The shaft carries a stepper motor's rotor and takes 4.52 Nm out to a coupling hub with a 12 H7 bore. With the motor's mounting face as datum, it ends 30 mm in front as a plain 12 h6 end. Two ball bearings, 12 mm in bore, 10 mm wide and with inner rings 18.4 mm across, start 4 mm and 81 mm behind the datum. Between them a bonded pack of toothed sheets and two axially magnetised rings, 16 mm in bore, fills 18 to 74 mm; the sheets have tabs 3.95 mm wide that reach 1.35 mm inward, and the pack slides on from the rear. The shaft bears 100 N across, 15 mm in front of the datum, 175 N pull and 30 N push at up to 3,000 rpm. The rotor's outside is ground and balanced on it. Yearly quantity: 10,000.

The ring magnets decide the material. A magnetic shaft would lead their flux straight from one face to the other, so I take stainless 303, which is non-magnetic and turns well.

It is turned from bar between centres and ground: 11.995 mm for the hub and 12.005 mm under the bearings, a light press fit. The centres stay in both ends for grinding and balancing the rotor.

An 18 mm collar from 14 to 18 mm stops the front bearing on one side and the rotor pack on the other. It stays inside the 18.4 mm inner ring. The rotor's seat is 15.96 mm, which leaves 0.02 mm all round for adhesive.

The keyway is 4 mm wide and open to the rear, so the tabs slide in. Its floor is 6.5 mm from the axis, outside the 6 mm radius of the rear journal, which stays whole.

The undercut at the rear edge of the front bearing, 11.6 mm across, is the weakest loaded place. It sees about 15 MPa in bending and 15 MPa in torsion.

The part in CadQuery (millimetres):

```python
"""Shaft."""

import cadquery as cq

EDGE = 0.3  # chamfer on machined edges
LEAD_IN = 0.5
BEARING_BORE = 12
BEARING_W = 10
FRONT_BEARING_AT, REAR_BEARING_AT = 4, 81
ROTOR_AT = 18
ROTOR_BORE = 16
KEY_W = 4
KEY_DEPTH = 1.5
SHAFT_D, SHAFT_OUT = 12 - 0.005, 30  # the middle of 12 h6
SHAFT_END, SHAFT_COLLAR_D = 92, 18
JOURNAL_D, JOURNAL_FROM = BEARING_BORE + 0.005, 3  # the middle of k5
ROTOR_SEAT_D = ROTOR_BORE - 0.04  # room for the adhesive
UNDERCUT_W, UNDERCUT_DEPTH = 1.2, 0.2
CENTRE_D, CENTRE_PILOT, CENTRE_DEPTH = 3.4, 1.6, 4  # DIN 332 A1.6


def shaft_profile():
    """(radius, z) from the output end to the rear end."""
    out, journal, collar, seat = SHAFT_D / 2, JOURNAL_D / 2, SHAFT_COLLAR_D / 2, ROTOR_SEAT_D / 2
    front, groove = FRONT_BEARING_AT + BEARING_W, BEARING_BORE / 2 - UNDERCUT_DEPTH
    return [(out - LEAD_IN, -SHAFT_OUT), (out, LEAD_IN - SHAFT_OUT), (out, JOURNAL_FROM), (journal, JOURNAL_FROM + LEAD_IN),
            (journal, front - UNDERCUT_W), (groove, front - UNDERCUT_W), (groove, front), (collar - EDGE, front), (collar, front + EDGE),
            (collar, ROTOR_AT), (seat - UNDERCUT_DEPTH, ROTOR_AT), (seat - UNDERCUT_DEPTH, ROTOR_AT + UNDERCUT_W), (seat, ROTOR_AT + UNDERCUT_W),
            (seat, REAR_BEARING_AT - EDGE), (seat - EDGE, REAR_BEARING_AT), (groove, REAR_BEARING_AT), (groove, REAR_BEARING_AT + UNDERCUT_W),
            (journal, REAR_BEARING_AT + UNDERCUT_W), (journal, SHAFT_END - LEAD_IN), (journal - LEAD_IN, SHAFT_END)]


shaft = (
    cq.Workplane("XZ")
    .polyline([(0, -SHAFT_OUT), *shaft_profile(), (0, SHAFT_END)])
    .close()
    .revolve(360, (0, 0), (0, 1))
    .faces(">Z").workplane()
    .cskHole(CENTRE_PILOT, CENTRE_D, 60, depth=CENTRE_DEPTH)
    .faces("<Z").workplane()
    .cskHole(CENTRE_PILOT, CENTRE_D, 60, depth=CENTRE_DEPTH)
)

# Keyway for the tabs of the rotor sheets, open to the rear
keyway = (
    cq.Workplane("XZ", origin=(0, ROTOR_BORE / 2 - KEY_DEPTH, 0))
    .center(0, (ROTOR_AT + SHAFT_END) / 2)
    .slot2D(SHAFT_END - ROTOR_AT + KEY_W, KEY_W, 90)
    .extrude(-KEY_W)
)

result = shaft.cut(keyway)
```
